- Keeps the outer ring of a large thin bearing in an aluminium hub.
- Datum: the outer ring's exposed face. The bearing is 200 x 250 x 24 mm. Its inner ring, up to 216 mm across, turns and must stay free.
- The hub's face lies 0.1 mm below the datum when the ring is its full 24 mm wide, and is flat out to 286 mm across, with solid metal behind it.
- A fixed cheek stands 9 mm above the datum; the hub turns past it.
- The ring is pressed in with 0.06 mm interference. The hub may run 40 K above assembly temperature.
- Little axial load, but the ring must neither creep nor walk out.
- Indoors, some grease. 300 a year.

Aluminium grows about 11 millionths per kelvin more than steel. On 250 mm the 0.06 mm press is gone after 22 K, and this hub sees 40. Something must clamp the ring axially.

A flat ring does it, laser-cut from 5 mm S235. The 236 mm bore covers 7 mm of the outer ring all round and stays 10 mm clear of the inner one. The outside is 284 mm, inside the hub's flat. Where the bearing stands proud of the hub, the screws pull the plate onto the bearing first. The brief's 0.1 mm gives that only for a ring of full width: a normal-class bearing of this size may be 0.3 mm narrower, and in a seat 23.9 mm deep its ring lies 0.2 mm below the hub's face, where the plate can't clamp it. The hub's designer is therefore asked, before hubs are made, to cut the hub's face 0.3 mm lower, which makes the seat 23.6 ± 0.05 mm deep. Even the narrowest ring then stands at least 0.05 mm proud; at the widest, closing 0.45 mm dishes the plate to about 110 MPa, which S235 bears. The plate itself is cut flat, without a step.

Only 9 mm is free under the cheek. An M6 cap head on a 5 mm plate would stand 11 mm high and hit it, so eight M6 countersunk screws on a 268 mm circle lie flush. Their countersinks are about 3.4 mm deep, which leaves a straight land in the plate. Holes are finished in a jig.

The part in CadQuery (millimetres):

```python
"""Bearing retainer."""

import cadquery as cq

CLEAR = {3: 3.4, 4: 4.5, 5: 5.5, 6: 6.6, 8: 9, 10: 11, 12: 13.5, 16: 17.5, 20: 22}
SUNK_HEAD = 2.24
RETAINER_D, RETAINER_BORE, RETAINER_T = 284, 236, 5  # clamps the outer ring when the warm hub lets go of it
RETAINER_CIRCLE, RETAINER_SCREWS = 268, 8


def countersunk(body, circle, count, d):
    """Holes for ISO 10642 screws."""
    return (
        body.faces(">Z")
        .workplane(origin=(0, 0, 0))
        .polarArray(circle / 2, 0, 360, count)
        .cskHole(CLEAR[d], SUNK_HEAD * d, 90)
    )


retainer = (
    cq.Workplane("XY")
    .circle(RETAINER_D / 2)
    .circle(RETAINER_BORE / 2)
    .extrude(RETAINER_T)
)
retainer = countersunk(retainer, RETAINER_CIRCLE, RETAINER_SCREWS, 6)

result = retainer
```
